- This is the fixed end of a short tension link that locks a drone's folding arm.
- It swings on a hardened 8 mm pin between two ears, 15.2 mm apart.
- Datum: the pin's axis, x along the link. A hexagon adjuster starts at x = 17, with an M8 x 1.25 female thread 12.5 mm deep. An M8 lock nut, 4 mm thick, sits against it.
- The adjuster must be able to move a few millimetres either way.
- A stop face on the bracket lies 10.3 mm to one side of the pin. The link should come to rest on it when swung open by about 28 degrees.
- Pull: 3 kN when locked, up to 5 kN at full thrust.
- Wet with fertiliser; 80,000 a year.

A pull of 5 kN through an M8 thread calls for steel. I turn the piece from tempered 42CrMo4 bar, which needs no forging die and no heat treatment afterwards, then drill and ream it across.

The body stays a plain 14 mm cylinder, 0.6 mm clear of each ear. Across the 8.03 mm hole 48 mm2 remain, so the eye sees about 104 MPa. The weakest place is the 6.2 mm relief groove behind the thread: 5,000 / 30.2 = 166 MPa, modest for this steel. The groove is 2 mm wide and lets the threading tool run out.

The shoulder is at x = 8.5 and the thread ends at 26. That puts 9 mm into the adjuster. Of the 4.5 mm between shoulder and lock nut, 2 mm is the groove, so 2.5 mm of thread is left for setting: two turns toward the pin. Two turns the other way still leave 6.5 mm in the adjuster.

Behind the pin the body ends square at 8.5 mm. Its corner swings up against the stop face, so no extra stop is needed. Zinc plating guards against corrosion.

The part in build123d (millimetres):

```python
"""Link eye."""

from collections import namedtuple
from math import radians, tan
from build123d import *

LINK_BAR = 14
LOCK_PIN_D = 8
EYE_THREAD = 8
EYE_END = 26
EYE_RELIEF_D = 6.2
EYE_RELIEF_W = 2
LINK_TAIL = 8.5
ADD = Mode.ADD
CUT = Mode.SUBTRACT
ASIDE = Mode.PRIVATE
X, Y, Z = Vector(1, 0, 0), Vector(0, 1, 0), Vector(0, 0, 1)
Bore = namedtuple("Bore", "at along d depth tap ream draft sink fine", defaults=(0, False, 0, 0, 0))  # tap: the thread's depth; sink: the countersink's diameter; fine: a fine pitch
PITCH = {3: 0.5, 4: 0.7, 5: 0.8, 6: 1, 8: 1.25, 10: 1.5}


def frame(origin, z, x=None):
    z = Vector(z).normalized()
    x = Vector(x) if x is not None else (Y if abs(z.X) > 0.9 else X)
    return Plane(Vector(origin), x - z * x.dot(z), z).location


def polygon(points, r=0):
    turning = sum(a[0] * b[1] - a[1] * b[0] for a, b in zip(points, points[1:] + points[:1]))
    with BuildSketch() as sketch:
        Polygon(*(points if turning > 0 else points[::-1]), align=None)
        if r:
            fillet(sketch.vertices(), r)
    return sketch.sketch


def spun(profile, mode=ADD, at=Location()):
    """Revolves (radius, height) points about z."""
    add(at * revolve(Plane.XZ * polygon(profile), Axis.Z, mode=ASIDE), mode=mode)


def bore_solid(hole, pointed=True):
    r = (hole.d - (hole.fine or PITCH[hole.d]) if hole.tap else hole.d) / 2
    mouth = [(hole.d / 2, 0), (hole.d / 2, hole.tap), (r, hole.tap)] if hole.tap else [(r, 0)]
    if hole.sink:
        mouth = [(hole.sink / 2, 0), (r, hole.sink / 2 - r)]
    profile = [(0, 0), *mouth, (r - hole.depth * tan(radians(hole.draft)), hole.depth), (0, hole.depth + pointed * r / tan(radians(59)))]
    return frame(hole.at, hole.along) * revolve(Plane.XZ * polygon(profile), Axis.Z, mode=ASIDE)


def drill(holes):
    add([bore_solid(hole) for hole in holes], mode=CUT)


EYE_HOLES = [Bore((0, 0, LINK_BAR / 2), -Z, LOCK_PIN_D + 0.03, LINK_BAR + 2, ream=True)]

r, m, neck, head = LINK_BAR / 2, EYE_THREAD / 2, EYE_RELIEF_D / 2, LINK_TAIL
with BuildPart() as part:
    spun([(0, -head), (r, -head), (r, head - 0.5), (r - 0.5, head), (neck, head), (neck, head + EYE_RELIEF_W), (m, head + EYE_RELIEF_W), (m, EYE_END - 0.8), (m - 0.8, EYE_END), (0, EYE_END)],
         at=frame((0, 0, 0), X))
    drill(EYE_HOLES)

result = part.part
```
